The actuator of a hip exoskeleton rocks about 16 degrees on a pivot held between two arms that hang from a bar. The same part should serve inside and outside, left and right; 20 are needed a year.

Datum: pivot axis, heights up from it, widths from the actuator's middle plane, in mm.

- Bearing 6 × 19 × 6, its inner side face at 27.
- Bar: side face at 9.5, top at height 89. Two 6 mm dowels at height 76 and two M4 screws at 84.5, each pair 13 apart, centred. The dowel holes are reamed through the bar and both its arms together, to a press fit; the arms' holes are then opened to 6 H7, and the three stay a set.
- Between the arms swings the actuator: 50 wide up to height 35, then a round plate, 39 across, centred at 42.6.
- On outer arms an encoder mount sits on the outside face, centred by a 15.96 mm spigot 1.2 long, with three M2.5 screws on a radius of 12.25, at 30, 150 and 270 degrees.
- Load: 500 N per arm, along the actuator, reversing.

The arm must start wide at the bearing and end narrow at the bar, so it is cranked: inner face at 27 mm up to height 48, then sloping in to 9.5 at height 72. It is milled from 7075-T6, with an 8 mm radius where the crank's outer face meets the head.

The 500 N acts 76 mm below the dowels: 38 N m, or 2.9 kN on each of two dowels 13 mm apart. In the 24 × 8 mm head, with both dowel holes taken out, that is about 94 MPa. The 16.5 mm sideways offset adds twist, so the crank needs a fatigue test.

The bearing is pressed in from the inside against a ledge 1.5 mm thick. The 16 mm bore through the ledge centres the encoder mount. All arms get the three M2.5 holes, so the symmetrical part fits all four places. One 8 mm slot along the middle, below the crank, saves mass where bending stress is low. The crank stays whole, because its sloping axis passes 30 mm from the load: 15 N m of twist. A second slot there would save 3 g, but by a rough sum the two 8 × 7 mm limbs beside it would see some 150 MPa, against about 160 that 7075-T6 bears in long reversed bending, and the slot's ends would raise it further. In the whole 24 × 7 mm section the twist makes 47 MPa of shear and the bending up to 50 MPa at the edges, which together come to about 80 MPa.

The part in build123d (millimetres):

```python
"""Pivot arm. The pivot axis is z, measured outward from the actuator's middle plane; y is up."""

from math import cos, radians, sin, tan
from build123d import *

CLEAR = {2: 2.4, 2.5: 2.9, 3: 3.4, 4: 4.5, 5: 5.5, 6: 6.6, 10: 10.5}
LEAD_IN = 0.3
BAR_W = 19
ARM_W, ARM_T, ARM_SLOT, ARM_R, ARM_BEND, HIP_BOSS, PIVOT_BOSS = 24, 8, 8, 6, 8, 36, 30
PIVOT_TOP = 89
PIVOT_DOWELS, PIVOT_SCREWS = [[(s * 6.5, y) for s in (-1, 1)] for y in (76, 84.5)]
DOWEL_D = 6
PIVOT_IN = 27
PIVOT_OUT = 34.5
ARM_SHOULDER = 1.5
PIVOT_INNER = [(48, PIVOT_IN), (72, BAR_W / 2), (PIVOT_TOP, BAR_W / 2)]
PIVOT_OUTER = [(50, PIVOT_OUT, ARM_BEND), (73, BAR_W / 2 + ARM_T, ARM_BEND), (PIVOT_TOP, BAR_W / 2 + ARM_T)]
PIVOT_SLOTS = [(18, 46)]  # the crank above is twisted as well as bent, so it is unpierced
PIVOT_BEARING = (6, 19, 6)
STOP_RADIUS = 21.5
STOP_SEAT = STOP_RADIUS - HIP_BOSS / 2
STOP_PAD_HOLE = (4.1, 4.2)
MOUNT_HOLES = {"hip": (15.5, (-120, 120)), "pivot": (12.25, (-60, 60, 180))}  # radius, and angles from the notch in the encoder mount
PIVOT_NOTCH = 90
RING_PRESS = 0.01


def circle_of(radius, first, count=3):
    return [polar(radius, first + 360 * k / count) for k in range(count)]


def polar(radius, angle):
    return radius * cos(radians(angle)), radius * sin(radians(angle))


def mount_holes(joint, notch=0):
    radius, angles = MOUNT_HOLES[joint]
    return [polar(radius, notch + a) for a in angles]


def outline(corners, plane=Plane.XY):
    """A polygon; a corner's third number is its radius."""
    with BuildSketch(plane) as sketch:
        turns = sum(a[0] * b[1] - a[1] * b[0] for a, b in zip(corners, [*corners[1:], corners[0]]))
        Polygon(*[c[:2] for c in (corners if turns > 0 else corners[::-1])], align=None)
        for x, y, *radius in corners:
            if radius:
                fillet(sketch.vertices().sort_by_distance((x, y, 0))[0], radius[0])
    return sketch.sketch


def inside_corners(sketch):
    """The vertices at which a sketch's outline turns into its material."""
    face, found = sketch.faces()[0], []
    for v in face.vertices():
        if sum(face.is_inside((v.X + x, v.Y + y, 0)) for x, y in circle_of(0.2, 2, 36)) > 19:
            found.append(v)
    return found


def Seat(d, depth):
    """A bore down from each location, with its lead-in."""
    points = [(0, 0), (d / 2 + LEAD_IN, 0), (d / 2, LEAD_IN), (d / 2, depth), (0, depth)]
    return BasePartObject(Solid.revolve(Face(Wire.make_polygon([(r, 0, -z) for r, z in points])), 360, Axis.Z), mode=Mode.SUBTRACT)


def Drilled(d, depth, above=0):
    """A blind hole down from each location, with the drill's point."""
    points = [(0, -above), (d / 2, -above), (d / 2, depth), (0, depth + d / 2 / tan(radians(59)))]
    return BasePartObject(Solid.revolve(Face(Wire.make_polygon([(r, 0, -z) for r, z in points])), 360, Axis.Z), mode=Mode.SUBTRACT)


def facing(origin, way, x=None):
    """A place whose z points along way."""
    return Location(Plane(origin, z_dir=way) if x is None else Plane(origin, x_dir=x, z_dir=way))


def slots(spans, width, plane=Plane.XY, upright=True):
    with BuildSketch(plane) as sketch:
        for a, b in spans:
            with Locations((0, (a + b) / 2) if upright else ((a + b) / 2, 0)):
                SlotOverall(abs(b - a), width, rotation=90 * upright)
    return sketch.sketch


def arm(shape, inner, outer, windows, bearing, dowels, screws, mounts, pads=(), recess=None):
    face, back = inner[0][1], outer[0][1]
    with BuildPart() as piece:
        extrude(shape, PIVOT_OUT, dir=(0, 0, 1))
        extrude(outline([(-HIP_BOSS, face), *inner, *outer[::-1], (-HIP_BOSS, back)], Plane.YZ), 2 * HIP_BOSS, both=True, mode=Mode.INTERSECT)
        extrude(slots(windows, ARM_SLOT), PIVOT_OUT, mode=Mode.SUBTRACT)
        if recess:
            extrude(recess, PIVOT_OUT, mode=Mode.SUBTRACT)
        with Locations(facing((0, 0, face), (0, 0, -1))):
            Seat(bearing[1] - RING_PRESS, bearing[2])
        with Locations((0, 0, back)):
            Seat(bearing[1] - 2 * ARM_SHOULDER, back - face)
        with Locations(*mounts):
            Hole(2.5 / 2)
        with Locations(*screws):
            Hole(CLEAR[4] / 2)
        with Locations(*[facing((*at, BAR_W / 2), (0, 0, -1)) for at in dowels]):
            Seat(DOWEL_D, PIVOT_OUT)
        for pad_seat in pads:
            with Locations(pad_seat):
                Drilled(*STOP_PAD_HOLE, above=STOP_SEAT)
    return piece.part


with BuildSketch() as shape:
    Circle(PIVOT_BOSS / 2)
    Rectangle(ARM_W, PIVOT_TOP, align=(Align.CENTER, Align.MIN))
    fillet(inside_corners(shape), ARM_R)

result = arm(shape.sketch, PIVOT_INNER, PIVOT_OUTER, PIVOT_SLOTS, PIVOT_BEARING, PIVOT_DOWELS, PIVOT_SCREWS, mount_holes("pivot", PIVOT_NOTCH))
```
